This part closes a gearbox toward the drive wheel and carries its bearings. Datum: the wheel's axis and the cradle's face, z into the gearbox, y up. It centres in the cradle's 100 mm bore and lies in the case's recess, 144 mm across and 8 mm deep, centred at y -6; the case's own flange must bear on the cradle. On a radius of 63.5 mm about the recess's centre, the case has five M5 holes, at 30, 150, 200, 270 and 340 degrees from +x toward +y, and two dowel holes of 5.02 mm, at 0 and 180. It holds a ball bearing 35 x 62 x 14 from z -18 to -4, a seal 40 x 62 x 7 from z -28, and two needle cups, 16 mm outside and 10 mm long, from z -2.2, at x -18.4, y -32.1 and x 19.6, y -34.1. At hard starts the ball bearing gets up to 7 kN and a cup 2.9 kN, and 107 N m of reaction must reach the cradle, which has a 5 mm hole at y 60.5. Oil splashes inside. Yearly: 1,500.

The gears' centres are easiest to hold if these three bearing seats share one piece, so spigot, main seat and needle seats are machined in a single casting. A356 in a gravity die is light and needs little stock. The loads are mild: 7 kN on 62 x 14 mm is 8 MPa.

The spigot is 99.96 mm, 0.04 under its bore. The rim's face lies 0.1 mm below the case's, so the case bears on the cradle. Two dowels locate the cover in the case, their holes true within 0.02 mm; five countersunk M5 screws hold it. A third dowel at 60.5 mm takes the reaction: 107 / 0.0605 = 1.8 kN, or 90 MPa of shear in 5 mm.

The needle seats are bored 0.03 mm under the cups and stay blind, which keeps oil in. A groove takes the main bearing's circlip. Two half-round pockets above the axis even out the wall over the spigot. From there a 7 mm hole leads splash to the main bearing, and another below leads it back.

CAD program (CadQuery, mm):

```python
"""Gear cover. Carries the main bearing and the layshafts' needle cups. It lies in the case on two dowels, metal to metal, with anaerobic flange sealant"""

import math
import cadquery as cq

PRESS = 0.03
TIGHT = 0.01
SLIP = 0.04  # the spigot's play in the cradle's bore, taken off the spigot
M5_CLEAR = 5.5
SPIGOT_D = 100
SPIGOT_L = 10
B6007 = (35, 62, 14)
HK1210 = (12, 16, 10)
GROOVE_62 = (65, 2.15)
LAY_CUP_SEAT_D = HK1210[1] - PRESS
CASE_DROP = 6
COVER_RIM_R = 71.7
COVER_T = 8
COVER_SUNK = 0.1  # under the case's flange, so that the flange itself bears on the cradle
COVER_SCREW_R, COVER_SCREWS, COVER_DOWELS, DOWEL_D = 63.5, (30, 150, 200, 270, 340), (0, 180), 5  # angles
SINK_D = 11.6
OIL_HOLE_R = 26.5
OIL_HOLE_D = 7
TORQUE_DOWEL_R = 60.5
COVER_POCKETS = ((35.5, 16, 2), (41, 9, -4))  # radius, width and floor of each
MAIN_BEARING_AT = -18
OUTPUT_SEAL_AT = -28
LAY_SEAT_AT = -2.5
STAGE_1, STAGE_2, STAGE_3 = (1, 12, 62, 0.3), (1.25, 13, 48, 0.4), (1.75, 13, 32, 0.4)


def polar(r, degrees):
    return r * math.cos(math.radians(degrees)), r * math.sin(math.radians(degrees))


def centres(stage):
    return stage[0] * (stage[1] + stage[2]) / 2


LAY_ANGLE = math.degrees(math.acos((centres(STAGE_1) ** 2 + centres(STAGE_3) ** 2 - centres(STAGE_2) ** 2) / (2 * centres(STAGE_1) * centres(STAGE_3)))) / 2
FIRST_LAY, SECOND_LAY = polar(centres(STAGE_1), -90 - LAY_ANGLE), polar(centres(STAGE_3), LAY_ANGLE - 90)


def on_cover(*angles):
    """Places on the screws' circle about the cover's middle, which lies under the axis."""
    return [(x, y - CASE_DROP) for x, y in (polar(COVER_SCREW_R, angle) for angle in angles)]


def cover_profiles():
    """The cover's outside and its bore, from the nose inward"""
    bore, spigot, shoulder = B6007[1] / 2, (SPIGOT_D - SLIP) / 2, MAIN_BEARING_AT + B6007[2]
    outside = (
        cq.Workplane("XZ")
        .moveTo(0, OUTPUT_SEAL_AT)
        .lineTo(37, OUTPUT_SEAL_AT)
        .lineTo(38, OUTPUT_SEAL_AT + 1)
        .lineTo(38, -SPIGOT_L - 3)
        .tangentArcPoint((3, 3))
        .lineTo(spigot - 1, -SPIGOT_L)
        .lineTo(spigot, 1 - SPIGOT_L)
        .lineTo(spigot, COVER_SUNK)
        .lineTo(0, COVER_SUNK)
        .close()
    )
    inside = cq.Workplane("XZ").polyline([
        (0, OUTPUT_SEAL_AT),
        (bore + 0.4, OUTPUT_SEAL_AT),
        (bore, OUTPUT_SEAL_AT + 1),
        (bore, shoulder),
        (28, shoulder),
        (28, shoulder + 1),
        (21, shoulder + 1),
        (21, COVER_T),
        (0, COVER_T),
    ]).close()
    return outside, inside


def cover_pocket():
    """Two hollows over the spigot even out the wall"""
    pocket = cq.Workplane("XY")
    for r, width, floor in COVER_POCKETS:
        inner, outer = r - width / 2, r + width / 2
        hollow = (
            cq.Workplane("XY", origin=(0, 0, floor))
            .moveTo(outer, 0)
            .threePointArc((0, outer), (-outer, 0))
            .threePointArc((-r, -width / 2), (-inner, 0))
            .threePointArc((0, inner), (inner, 0))
            .threePointArc((r, -width / 2), (outer, 0))
            .close()
            .extrude(COVER_T - floor, taper=-3)
            .faces("<Z")
            .edges()
            .fillet(2)
        )
        pocket = pocket.add(hollow) if not pocket.vals() else pocket.union(hollow)
    return pocket


outside, bore = cover_profiles()
top = cq.Workplane("XY", origin=(0, 0, COVER_T))
underside = cq.Workplane(cq.Plane((0, 0, COVER_SUNK), (1, 0, 0), (0, 0, -1)))  # its y points down

cover = (
    cq.Workplane("XY", origin=(0, -CASE_DROP, COVER_SUNK))
    .circle(COVER_RIM_R)
    .extrude(COVER_T - COVER_SUNK)
    .union(outside.revolve(360, (0, 0, 0), (0, 1, 0)))
    .cut(bore.revolve(360, (0, 0, 0), (0, 1, 0)))
    .cut(cover_pocket())
    .cut(cq.Workplane("XY", origin=(0, 0, MAIN_BEARING_AT)).circle(GROOVE_62[0] / 2).extrude(-GROOVE_62[1]))
)
cover = cover.copyWorkplane(top).pushPoints([FIRST_LAY, SECOND_LAY]).hole(LAY_CUP_SEAT_D, COVER_T - LAY_SEAT_AT)
cover = (
    cover.copyWorkplane(underside)
    .pushPoints([(x, -y) for x, y in on_cover(*COVER_SCREWS)])
    .cskHole(M5_CLEAR, SINK_D, 90)
)
cover = (
    cover.copyWorkplane(top)
    .pushPoints([*on_cover(*COVER_DOWELS), (0, TORQUE_DOWEL_R)])
    .hole(DOWEL_D - 2 * TIGHT)
)
cover = (
    cover.copyWorkplane(top)
    .pushPoints([(0, OIL_HOLE_R), (0, -OIL_HOLE_R)])
    .hole(OIL_HOLE_D)  # the upper one leads splash from the pocket to the main bearing, the lower one leads it back under the oil's level
)

result = cover
```
